Design the wheel that takes a motor's worm to a lead screw at 12.5 to 1. Datum: the plane of the worm's axis, plus toward the screw's thread.

The polished steel worm has two starts, module 1.25, pitch diameter 8.8 mm, 16.5 degrees of lead, right-hand, 20.7 mm from your axis. Its threads are 0.5 mm thinner than half the pitch; keep 0.2 mm of backlash. You turn on a 16.4 mm steel seat from −10.5 to +16.5. At −10.5 is a bearing; touch only its inner ring, 18.4 across.

Drive three lugs, each ±14 degrees, 10.8 mm in radius, from −0.8 on. Beside one lug, at ±28 degrees, stand a brake spring's 1.4 mm tangs, at +7 and +15.4, reaching in to 8.5 mm radius. Push a tang toward its lug before you drive the lugs. The coils start at 11.1 mm radius, a fixed lip at +16.7. Torque 2.2 N m, greased; 50,000 a year.

Two starts at 12.5 to 1 give 25 teeth and a pitch diameter of 32.6 mm. Acetal runs well on polished steel. I mould the blank through a disc gate in the bore, so that no weld line crosses the teeth, then ream the bore to 16.5 mm and hob the teeth.

2.2 N m puts 135 N on the teeth. They are 9 mm wide and 0.3 mm thicker than standard, which uses up the worm's thinner threads but for the backlash. With 1.7 in mesh the roots see about 19 MPa.

Pockets in the hub leave each lug 12 degrees of free turn either way. Fingers between them reach to +16.3 and meet a tang after about 9 degrees, so the brake lets go first. Each lug then takes about 77 N over 6.6 mm of length, near 5 MPa. A nose 18.4 mm across faces the bearing's inner ring only.

The part in CadQuery (millimetres):

```python
"""Worm wheel."""

import math
import cadquery as cq

MOTOR_Y = 29.5
FINE_DRAFT = 0.6
MODULE, TEETH, WORM_STARTS, WORM_PITCH_D, PRESSURE = 1.25, 25, 2, 8.8, 20
THICKEN = 0.3
HELIX = math.degrees(math.asin(WORM_STARTS * MODULE / WORM_PITCH_D))
WHEEL_PITCH_D = TEETH * MODULE / math.cos(math.radians(HELIX))
WHEEL_D, WHEEL_WIDTH, WHEEL_WEB, RIM_BORE = WHEEL_PITCH_D + 2 * MODULE, 9, 3.5, 25.6
HUB_D, HUB_NOSE, HUB_BACK, HUB_FRONT, WHEEL_BORE, WHEEL_PLAY = 21.6, (18.4, 0.6), -10.3, 5.8, 16.5, 0.2
LUGS = 3
LUG_START = 28.7
LUG_HALF = 14
LOST_MOTION = 12
FINGER_HALF = 18
DRUM_FLOOR = 46.2


def tan(degrees):
    return math.tan(math.radians(degrees))


def polar(r, degrees):
    return r * math.cos(math.radians(degrees)), r * math.sin(math.radians(degrees))


def level(z):
    return cq.Workplane("XY", origin=(0, 0, z))


def sector(plane, r, half, count, turn=0):
    """Evenly spaced sectors, each half degrees to either side of its middle."""
    for k in range(count):
        middle = turn + 360 * k / count
        plane = (
            plane.moveTo(*polar(r, middle - half))
            .threePointArc(polar(r, middle), polar(r, middle + half))
            .lineTo(*polar(r / 2, middle + half))
            .lineTo(*polar(r / 2, middle - half))
            .close()
        )
    return plane


def wheel_section(plane):
    """The involute teeth across the axis, one centred on +x."""
    r, pressure = WHEEL_PITCH_D / 2, math.atan(tan(PRESSURE) / math.cos(math.radians(HELIX)))
    base, root, tip = r * math.cos(pressure), r - 1.25 * MODULE, WHEEL_D / 2

    def flank(radius, middle, way):
        angle = math.acos(min(base / radius, 1))
        half = math.pi / 2 / TEETH + THICKEN / MODULE / TEETH + math.tan(pressure) - pressure - math.tan(angle) + angle
        return polar(radius, middle + way * math.degrees(half))

    section = plane.moveTo(*flank(root, 0, -1))
    for k in range(TEETH):
        a, b = 360 * k / TEETH, 360 * (k + 1) / TEETH
        section = (
            section.lineTo(*flank(base, a, -1))
            .threePointArc(flank(r, a, -1), flank(tip, a, -1))
            .threePointArc(polar(tip, a), flank(tip, a, 1))
            .threePointArc(flank(r, a, 1), flank(base, a, 1))
            .lineTo(*flank(root, a, 1))
            .threePointArc(polar(root, (a + b) / 2), flank(root, b, -1))
        )
    return section.close()


def wheel_blank():
    """The wheel inside its ring of teeth."""
    face, web, hub, (nose_d, nose) = WHEEL_WIDTH / 2, WHEEL_WEB / 2, HUB_D / 2, HUB_NOSE
    bore, rim = WHEEL_BORE / 2, RIM_BORE / 2
    blank = (
        cq.Workplane("XZ")
        .polyline([
            (bore, HUB_BACK), (nose_d / 2, HUB_BACK), (nose_d / 2, HUB_BACK + nose), (hub - 0.15, HUB_BACK + nose),
            (hub, -web), (rim - 0.1, -web), (rim, -face), (rim + 1, -face),
            (rim + 1, face), (rim, face), (rim - 0.1, web), (hub, web),
            (hub - 0.1, HUB_FRONT), (bore, HUB_FRONT),
        ])
        .close()
        .revolve(360, (0, 0, 0), (0, 1, 0))
    )
    # Fingers that release the brake, and between them pockets for the lugs that the wheel drives
    reach = DRUM_FLOOR - MOTOR_Y - 2 * WHEEL_PLAY - HUB_FRONT
    fingers = sector(level(HUB_FRONT), hub - 0.2, FINGER_HALF + 0.3, LUGS, 180 / LUGS).extrude(reach, taper=FINE_DRAFT)
    pockets = sector(level(LUG_START - MOTOR_Y - WHEEL_PLAY), hub + 0.3, LUG_HALF + LOST_MOTION, LUGS).extrude(
        HUB_FRONT + reach, taper=-FINE_DRAFT
    )
    return blank.union(fingers).cut(pockets).cut(level(HUB_FRONT).circle(bore).extrude(reach))


twist = math.degrees(WHEEL_WIDTH * tan(HELIX) / (WHEEL_PITCH_D / 2))
start = cq.Workplane("XY").transformed(rotate=(0, 0, -twist / 2), offset=(0, 0, -WHEEL_WIDTH / 2))
teeth = (
    wheel_section(start)
    .twistExtrude(WHEEL_WIDTH, twist)
    .cut(level(-WHEEL_WIDTH / 2).circle(RIM_BORE / 2 + 1).extrude(WHEEL_WIDTH))
)

result = wheel_blank().union(teeth)
```
